Please design the horizontal arm that carries the press head of a tape sealing machine over the cloth. All distances run left from the column's side face, which is 69.85 mm deep.

- Head: a 9.5 mm end plate, its back at 782.5 mm. The roller below it, at 838 mm, pushes the head up with 590 N and to the rear with 215 N.
- Height: cloth passes below 1086 mm from the floor; the console's rubber pad lies at 1206.65 mm.
- Console: its floor has 5.5 mm holes at 185, 432 and 607 mm and a 30 mm cable hole at 339 mm, all 35 mm behind the arm's front.
- Services: a 22 mm air hose, air tubes and cables come out of the column through an opening 44 mm wide and 84 mm high, edged with rubber strip for 5 mm plate. They leave to the rear at 680 mm.
- A lamp with a magnetic foot stands on top.

We build 300 machines a year.

This is a cantilever that also serves as a cable duct, so a closed tube suits it. I use 120.65 x 69.85 x 4.76 tube in S235, sawn to 782.5 mm, with its openings milled. It is welded to column and end plate and powder coated. Steel also holds the lamp's magnet.

The tube stands on edge, which makes it about 2.4 times as stiff against the upward force as lying flat. At the column, 590 N x 0.838 m = 494 N m on 53 cm³ gives 9 MPa. The rearward 215 N adds 180 N m on 39 cm³, or 5 MPa.

The rear opening is 84 x 44 mm, the size of the column's, so the same edging fits. It lies near the head, where the bending moment is small. A 30 mm hole in the top leads the console's cables up.

Three M5 threads in the top wall hold the console. The 4.76 mm wall gives them almost six turns, and no nut is needed inside.

The part in OpenSCAD (millimetres):

```openscad
// Arm. x runs right and meets the column's side face at 800, so a distance in the brief is 800 - x.
// y runs back from the arm's front, z up from its underside.

$fn = 96;
eps = 0.01;

THREE_EIGHTHS = 9.53;
TUBE_W = 120.65;
TUBE_H = 69.85;
TUBE_WALL = 4.76;
TUBE_R = 7;
COLUMN_X = 800;
ARM_X = 8;
ARM_WAY = [120, TUBE_W / 2];  // where hoses and cables leave the arm
WAY_W = 44;
WAY_L = 84;
CONSOLE_WAY_D = 30;
CONSOLE_X = 173;
CONSOLE_SCREWS = [for (x = [20, 195, 442]) [x, 35]];
CONSOLE_WAY = [288, 35];

module oblong(size, radius) {
    offset(r = radius) offset(delta = -radius) square(size);
}

// A tube along x, its section in y and z.
module box_tube(u, v, wall, radius, start, end) {
    translate([start, 0, 0])
        rotate([90, 0, 90])
            difference() {
                linear_extrude(end - start)
                    oblong([u, v], radius);
                translate([wall, wall, -eps])
                    linear_extrude(end - start + 2 * eps)
                        oblong([u - 2 * wall, v - 2 * wall], radius - wall);
            }
}

// Holes down into the top of the tube, placed from the console's end.
module console_holes(d, places, depth) {
    for (p = places)
        translate([CONSOLE_X + p[0], p[1], TUBE_W - depth])
            cylinder(d = d, h = depth + eps);
}

module slot(d, along) {
    hull()
        for (side = [-1, 1])
            translate([side * along / 2, 0])
                circle(d = d);
}

difference() {
    box_tube(TUBE_H, TUBE_W, TUBE_WALL, TUBE_R, ARM_X + THREE_EIGHTHS, COLUMN_X);
    console_holes(5, CONSOLE_SCREWS, 6);
    console_holes(CONSOLE_WAY_D, [CONSOLE_WAY], 6);

    // hoses and cables to the head
    translate([ARM_WAY[0], TUBE_H + eps, ARM_WAY[1]])
        rotate([90, 0, 0])
            linear_extrude(TUBE_WALL + 2 * eps)
                slot(WAY_W, WAY_L - WAY_W);
}
```
